Three upright copper bars climb through the upper left compartment of the panel. Two insulating supports clamp them, and I need the plate that carries both supports.

Datum: the middle bar's centreline, halfway between the supports; x right, y up. Each support is a strip 220 long and 20 wide. Its two M6 bolts stand at x ±35, one support at y 170 and the other at y −170. They go in from the front and reach 7.5 past the strip.

The plate lands on four brackets welded to the cabinet's back, with M6 threads at x −137 and 107, y ±205. Allow 1 mm of scatter. Their bolts have toothed 18 mm washers, which must also earth the plate. Behind it 24 mm is free.

Bars, supports and fittings weigh about 8 kg. Short-circuit forces between the phases cancel within each support. 120 a year, one a panel, in a dry hall.

The plate has little to carry: 8 × 9.81 = 78 N, along its own plane. A flat 2 mm sheet without flanges is enough, so the laser does all the work.

I use galvanised steel. It needs no paint in a dry hall, and the toothed washers bite straight into metal and earth the plate. A painted one would have to be masked at the bolts.

Once the plate is on its brackets, nobody can hold a nut in the 24 mm behind it. The four support bolts therefore screw into M6 clinch nuts, pressed into 8.7 mm holes on the bench.

The brackets are welded and never stand exactly true. Their holes are 8.5 mm for M6, which gives 1.25 mm each way, and the 18 mm washers still cover them well.

The outline is 274 × 440 mm, 15 mm beyond the bracket holes on every side, with 5 mm corners.

The part in CadQuery (millimetres):

```python
"""Riser plate.

The origin is the middle of its front face, 15 left of the middle bar's centreline; x right, y up, z to the front.
The tables below give places in the cabinet: x from its left side, z up from the floor.
"""

import cadquery as cq

SHEET = 2
POLE_PITCH = 70
POLE_X = 280
PLATES = {  # middle x, middle z, width, height
    "riser": (POLE_X - 15, 1050, 274, 440)}
PLATE_EDGE = 15
PLATE_BOLTS = {name: [(x + i * (w / 2 - PLATE_EDGE), z + j * (h / 2 - PLATE_EDGE)) for i in (-1, 1) for j in (-1, 1)]
               for name, (x, z, w, h) in PLATES.items()}
RISER_SUPPORT_ZS = (880, 1220)
CLINCH_HOLE = 8.7


def about(size, middle=0):
    return middle - size / 2, middle + size / 2


def measured_from(origin, spots):
    return [(x - origin[0], y - origin[1]) for x, y in spots]


RISER_SUPPORT_BOLTS = [(x, z) for z in RISER_SUPPORT_ZS for x in about(POLE_PITCH, POLE_X)]
PLATE_NUTS = {"riser": RISER_SUPPORT_BOLTS}
PLATE_HOLE = 8.5  # takes up the scatter of the welded brackets
name = "riser"
holes = {PLATE_HOLE: PLATE_BOLTS[name], CLINCH_HOLE: PLATE_NUTS[name]}

p = (
    cq.Workplane("XY", origin=(0, 0, -SHEET))
    .box(*PLATES[name][2:], SHEET, centered=(True, True, False))
    .edges("|Z")
    .fillet(5)
)
for d, spots in holes.items():
    p = (
        p.faces(">Z")
        .workplane(origin=(0, 0, 0))
        .pushPoints(measured_from(PLATES[name], spots))
        .hole(d)
    )

result = p
```
